The rear ball bearing of a servo motor must slide axially as the shaft warms, but its holder is an aluminium casting that would wear and loosen. Provide a seat between the two.

Take the holder's floor as z = 0.

- Holder bore: 67 K7 (+0.009/-0.021), 21 deep. The wall round it is about 4.5 thick.
- Floor opening: 40 diameter. A 22 mm shaft tail passes through the middle.
- Bearing: 62 outside, 16 wide, from z = 4.8 to 20.8. Its outer ring slides.
- Wave washer behind the bearing: 61.6 outside, 52.3 inside, 2.8 high when working, pushing with 120 N. It needs a hard seat at z = 2.

Radial load is 1.5 kN with the shaft turning at 2,000 rpm. The seat must stay tight in the holder up to 120 °C. We build 6,000 motors a year, with one seat in each.

Steel gives the bearing a hard surface that grows at the bearing's own rate. The sleeve is turned from C45 tube, bore and outside in one chucking, so the two are concentric.

The outside is 67.08 mm, +0.03/0. In the K7 bore it is 0.071 to 0.131 mm tight. Aluminium outgrows steel by about 10⁻⁵ x 100 x 67 = 0.067 mm up to 120 °C, so the loosest pair is still just tight.

Pressing in squeezes the 2.5 mm wall and closes the bore by about 0.03 mm. I therefore turn it to 62.055 mm, +0.02/0, which leaves the bearing a close sliding fit.

A 2 mm floor with a 50 mm hole carries the wave washer on steel and lets the shaft's tail through. At 21 mm long, the sleeve ends 0.2 mm past the bearing. Chamfers of 0.5 mm lead in the sleeve and the bearing.

The model, in CadQuery:

```python
"""Bearing sleeve."""

import cadquery as cq

LEAD_IN = 0.5
REAR_BEARING = (30, 62, 16)  # 6206
SLEEVE_D, SLEEVE_LENGTH, SLEEVE_FLOOR, SLEEVE_HOLE, SLEEVE_TIGHT = 67, 21, 2, 50, 0.08  # pressed into a K7 bore, in which it stays tight to 120 C
SLEEVE_PLAY = 0.055  # pressing in closes the bore by 0.03, to about G7, in which the bearing slides

SLEEVE_R, REAR_SEAT_R = (SLEEVE_D + SLEEVE_TIGHT) / 2, (REAR_BEARING[1] + SLEEVE_PLAY) / 2
SLEEVE_BORE = [(REAR_SEAT_R + LEAD_IN, SLEEVE_LENGTH), (REAR_SEAT_R, SLEEVE_LENGTH - LEAD_IN), (REAR_SEAT_R, SLEEVE_FLOOR),
               (SLEEVE_HOLE / 2, SLEEVE_FLOOR), (SLEEVE_HOLE / 2, 0)]

sleeve = (
    cq.Workplane("XZ")
    .polyline([*SLEEVE_BORE, (SLEEVE_R - LEAD_IN, 0), (SLEEVE_R, LEAD_IN), (SLEEVE_R, SLEEVE_LENGTH)])
    .close()
    .revolve(360, (0, 0, 0), (0, 1, 0))
)

result = sleeve
```
